- Takes the torque of a small servo motor into a gear stage of 8:1.
- Datum: the motor's mounting face. Its 11 mm shaft is free from a shoulder at 3.5 mm to its end at 22.5 mm, with a 4 mm key and an M4 thread in its end.
- Wheel: 112 teeth, module 0.8, 20°, profile shift −0.3; its teeth lie 37 to 47 mm from the datum, and its axis is 50.4 mm away.
- A needle bearing of 8 mm bore sits beyond, from 50 to 58 mm.
- The pinion goes in with the motor, through a 23 mm hole.
- Peak torque 2.6 N m, reversing, in grease.
- 300 a year.

The ratio gives 14 teeth. Unshifted they would be undercut; a shift of +0.3 avoids that and matches the wheel. Their root is then 9.7 mm across, smaller than the 11 mm shaft, so the teeth can't sit on the shaft and must follow beyond its end.

That makes one long piece of 16MnCr5: a 19 mm hub on the shaft, a 9 mm neck, 12 mm of teeth and a journal for the needle bearing. The journal keeps the overhung teeth from bending the motor's shaft. The neck lies below the tooth root, so a gear shaper's cutter can run out before it meets the hub. A common 50 mm hob can't: it reaches 14.5 mm past the end of the teeth at the hub's radius, and the neck is 10 mm long.

A long M4 screw passes through a 4.5 mm hole from the journal's end and clamps the pinion to the shaft. The hollow neck still carries 2.6 N m at 2,600 / 134 = 19 MPa. The keyway stops 3 mm short of the bore's end, where in solid metal the slotting tool would have nowhere to run out. So a 5 mm hole goes through the hub's wall at the keyway's end, on its middle line and 20 mm from the datum, and is drilled before the slotting. Over 3 mm of the tool's way it is at least as wide as the 4 mm keyway, and it stays 0.5 mm clear of the bore's floor. The piece is turned, drilled, slotted, gear-shaped and case-hardened, and its seats are ground.

The model, in CadQuery:

```python
"""J4 pinion."""

import math
import cadquery as cq

LEAD_IN = 0.5
SLIP = 0.03
CLEAR = {3: 3.4, 4: 4.5, 5: 5.5, 6: 6.6, 8: 9, 10: 11, 12: 13.5, 16: 17.5}  # ISO 273
KEYWAY = {4: (2.5, 1.8), 5: (3, 2.3), 6: (3.5, 2.8), 8: (4, 3.3)}  # DIN 6885: depth in the shaft and in the hub
PILOT_H, SHAFT, SHAFT_H, KEY = 3, 11, 23, 4
SMALL_SHAFT_TAP = 4
MODULE, TEETH, WIDTH, SHIFT = 0.8, 14, 12, 0.3
J4_FIRST_WIDTH = 10
BACKLASH, PRESSURE_ANGLE = 0.04, 20
J4_MOTOR_FACE = -176
J4_FLOOR = -126
PINION_BEARING = (8, 12, 8)
J4_FIRST_X = -129
SMALL_HUB, J4_NECK = 19, (9, 10)  # pinions on the small motors' shafts


def polar(radius, angle):
    return radius * math.cos(math.radians(angle)), radius * math.sin(math.radians(angle))


def gear_outline(start):
    """Involute teeth, the first centred on +x."""
    alpha = math.radians(PRESSURE_ANGLE)
    base, tip = MODULE * TEETH / 2 * math.cos(alpha), MODULE * (TEETH + 2 + 2 * SHIFT) / 2
    root = tip - 2.25 * MODULE
    thick = (math.pi / 2 + 2 * SHIFT * math.tan(alpha) - BACKLASH) / TEETH + math.tan(alpha) - alpha

    def flank(r, centre, side):
        roll = math.acos(min(base / r, 1))
        return polar(r, centre + side * math.degrees(thick - math.tan(roll) + roll))

    pitch = 360 / TEETH
    radii = (base, base + 0.45 * (tip - base), tip)
    outline = cq.Workplane("XY", origin=(0, 0, start)).moveTo(*flank(root, -pitch, 1))
    for centre in (k * pitch for k in range(TEETH)):
        rise, fall = [flank(r, centre, -1) for r in radii], [flank(r, centre, 1) for r in radii[::-1]]
        outline = (
            outline.lineTo(*flank(root, centre, -1))
            .lineTo(*rise[0])
            .threePointArc(rise[1], rise[2])
            .lineTo(*fall[0])
            .threePointArc(fall[1], fall[2])
            .lineTo(*flank(root, centre, 1))
        )
    return outline.close()


HUB_START, J4_KEYWAY, KEYWAY_HOLE = PILOT_H + 0.5, 16.5, 5  # the hole at the keyway's end, drilled first, lets the slotting tool run out
J4_PINION_Z = J4_FIRST_X - J4_FIRST_WIDTH - 1 - J4_MOTOR_FACE
J4_PINION_END = J4_FLOOR - J4_MOTOR_FACE + PINION_BEARING[2] + LEAD_IN
J4_PINION_BORE = SHAFT_H - HUB_START

# seat on the motor's shaft
hub = (
    cq.Workplane("XY", origin=(0, 0, HUB_START))
    .circle(SMALL_HUB / 2)
    .extrude(J4_PINION_Z - J4_NECK[1] - HUB_START)
    .cut(cq.Workplane("XY", origin=(0, 0, HUB_START)).circle(SHAFT / 2).extrude(J4_PINION_BORE))
    .faces("<Z")
    .edges(cq.selectors.RadiusNthSelector(0))
    .chamfer(LEAD_IN)
)
neck = cq.Workplane("XY", origin=(0, 0, J4_PINION_Z - J4_NECK[1])).circle(J4_NECK[0] / 2).extrude(J4_NECK[1])
teeth = gear_outline(J4_PINION_Z).extrude(WIDTH)
journal = (
    cq.Workplane("XY", origin=(0, 0, J4_PINION_Z + WIDTH))
    .circle((PINION_BEARING[0] - SLIP) / 2)
    .extrude(J4_PINION_END - J4_PINION_Z - WIDTH)
    .faces(">Z")
    .edges()
    .chamfer(LEAD_IN)
)

end_screw = (
    cq.Workplane("XY", origin=(0, 0, SHAFT_H))
    .circle(CLEAR[SMALL_SHAFT_TAP] / 2)
    .extrude(J4_PINION_END - SHAFT_H)
)
# run-out of the keyway
run_out = cq.Workplane("YZ", origin=(0, 0, HUB_START + J4_KEYWAY)).circle(KEYWAY_HOLE / 2).extrude(SMALL_HUB / 2 + 1)
keyway = cq.Workplane("XY", origin=(0, 0, HUB_START)).box(
    SHAFT / 2 + KEYWAY[KEY][1], KEY, J4_KEYWAY, centered=(False, True, False)
)

result = hub.union(neck).union(teeth).union(journal).cut(end_screw).cut(run_out).cut(keyway)
```
